A gear lever on a farm crawler pivots on top of a cast column, and this piece holds the pivot. The column's top face is the datum. It has a 32 mm recess, 3.5 mm deep, round a 28 mm bore, and two M6 threads 24 mm to either side of the centre. The lever's 20 mm ball turns on a 6 × 32 mm pin, 13 mm above the face and square to the line of the threads. From the ball an 11 mm rod rises through your part and swings 7.7° each way along that line. The lever can only go in from below. A rubber boot on the rod wipes a sphere of 16 mm radius about the pivot, and must stay on it throughout the swing. With the rod upright, its lip touches the sphere 9 mm above the pivot, 35° up from level. Allow 300 N on the pin. Rain, mud, hosing. 200 pieces a year.

The boot decides the outside: a dome of 16 mm radius centred on the pivot, so that its lip slides without lifting. The dome ends 12 mm above the pivot. At full swing the lip's high side climbs to 16 × sin (35° + 7.7°) = 10.9 mm, so it stays on.

Inside, a 20.5 mm bore takes the ball from below and stops 7 mm above the pivot. A 17 mm mouth leads on through the top. There the rod's edge swings to 12 × tan 7.7° + 5.6 = 7.2 mm from the centre, which leaves 1.3 mm. The ball can't pass the mouth.

The pin is pressed into a reamed hole. Each wall there is about 5.7 mm thick, so 150 N a side presses on it with only 4.4 MPa. Grey iron is ample, and sand casting gives dome and flange in one piece.

A 31.9 mm spigot, 3 mm high, centres the cap in the column. Two ears take the M6 screws, with 7 mm of iron under spot-faced heads.

The model, in FreeCAD:

```python
"""Tower cap. Carries the tall lever's pivot; its joint face is z = 0."""

import math
import FreeCAD as App
import Part
from FreeCAD import Vector

PRESS = 0.02


def polar(r, angle, centre=(0, 0)):
    return centre[0] + r * math.cos(math.radians(angle)), centre[1] + r * math.sin(math.radians(angle))


def heading(a, b):
    return math.degrees(math.atan2(b[1] - a[1], b[0] - a[0]))


FORK_X = 10
FORK_SLOT = 10
LEVERS = {"front": (FORK_X - FORK_SLOT, 8, 444, 516), "rear": (FORK_X + FORK_SLOT, 64, 511, 577)}  # x, y, pivot z, top z
LEVER_PIN = 6
DOME_R = 16
DOME_TOP = 12
BALL_SEAT, LEVER_MOUTH = (20.5, 7), 17  # diameter, and its end over the pivot
SPIGOTS, SPIGOT_H = {"Plinth": 36, "Tower": 48, "Tower cap": 32}, 3
TOWER_HEAD = (485, 498)
TOWER_CAP_T = 7
TOWER_EARS = [(-24, 0), (24, 0)]
SPOT_FACE = (13, 1.6)  # under the heads of the M6 screws
CLEAR = {5: 5.5, 6: 6.6, 8: 9, 10: 11, 12: 13.5, 16: 17.5, 20: 21}


def turns(circles):
    """A band laid anticlockwise round circles (u, v, r; negative where it is hollow): each with its first angle and its sweep."""
    ways = [heading(a, b) - math.degrees(math.acos((a[2] - b[2]) / math.dist(a[:2], b[:2]))) for a, b in zip(circles, circles[1:] + circles[:1])]
    return [(c, a, (b - a) % 360 if c[2] > 0 else -((a - b) % 360)) for c, a, b in zip(circles, ways[-1:] + ways[:-1], ways)]


def wrap(circles, z, more=0):
    """The outline of such a band at height z, grown by more."""
    arcs = [[Vector(*polar(c[2] + more, start + sweep * f, c), z) for f in (0, 0.5, 1)] for c, start, sweep in turns(circles)]
    edges = []
    for a, b in zip(arcs, arcs[1:] + arcs[:1]):
        edges += [Part.Arc(*a).toShape(), Part.LineSegment(a[2], b[0]).toShape()]
    return Part.Wire(edges)


def dome(z, pivot):
    """The round top of a lever's housing, from z up. Its centre is the pivot, so that the boot's lip slides on it."""
    top = Part.makeSphere(DOME_R, Vector(0, 0, pivot), Vector(0, 0, 1), 0, math.degrees(math.asin(DOME_TOP / DOME_R)), 360)
    skirt = Part.makeCone(DOME_R + 0.04 * (pivot - z), DOME_R, pivot - z, Vector(0, 0, z))
    return top.fuse(skirt).removeSplitter()


def spigot(name, z):
    r = SPIGOTS[name] / 2 - 0.05
    tip = Part.makeCone(r - 0.5, r, 0.5, Vector(0, 0, z - SPIGOT_H))
    return tip.fuse(Part.makeCylinder(r, SPIGOT_H - 0.5, Vector(0, 0, z - SPIGOT_H + 0.5))).removeSplitter()


def cut_pivot(body, pivot):
    """The seat that takes a lever's ball from below, the mouth for its stub, and the holes for its pin."""
    down = Vector(0, 0, -1)
    body = body.cut(Part.makeCylinder(BALL_SEAT[0] / 2, 60, Vector(0, 0, pivot + BALL_SEAT[1]), down))
    body = body.cut(Part.makeCylinder(LEVER_MOUTH / 2, DOME_TOP, Vector(0, 0, pivot + DOME_TOP), down))
    return body.cut(Part.makeCylinder((LEVER_PIN - PRESS) / 2, 2 * DOME_R + 2, Vector(0, -DOME_R - 1, pivot), Vector(0, 1, 0)))


def cut_bolt_seats(body, points, z, thickness):
    for x, y in points:
        body = body.cut(Part.makeCylinder(CLEAR[6] / 2, thickness, Vector(x, y, z)))
        body = body.cut(Part.makeCylinder(SPOT_FACE[0] / 2, 3 * SPOT_FACE[1], Vector(x, y, z + thickness)))
    return body


def cast_flange(plate, z, thickness, edge):
    """With draft, and a rounded upper edge."""
    top = z + thickness + SPOT_FACE[1]
    body = Part.makeLoft([wrap(plate, z), wrap(plate, top, -0.03 * thickness)], True, True)
    return body.makeFillet(edge, [e for e in body.Edges if e.CenterOfMass.z > top - 0.001])


TOWER_HEAD_PLATE = [circle for x, y in TOWER_EARS for circle in ((x, y, 7.5), (0, 0, 23))]
TOWER_CAP_PIVOT = LEVERS["rear"][2] - TOWER_HEAD[1]


def tower_cap_casting():
    return cast_flange(TOWER_HEAD_PLATE, 0, TOWER_CAP_T, 3).fuse(dome(TOWER_CAP_T, TOWER_CAP_PIVOT)).removeSplitter()


cap = tower_cap_casting().fuse(spigot("Tower cap", 0)).removeSplitter()
cap = cut_pivot(cap, TOWER_CAP_PIVOT)
cap = cut_bolt_seats(cap, TOWER_EARS, 0, TOWER_CAP_T)

result = cap.removeSplitter()
Part.show(result)
```
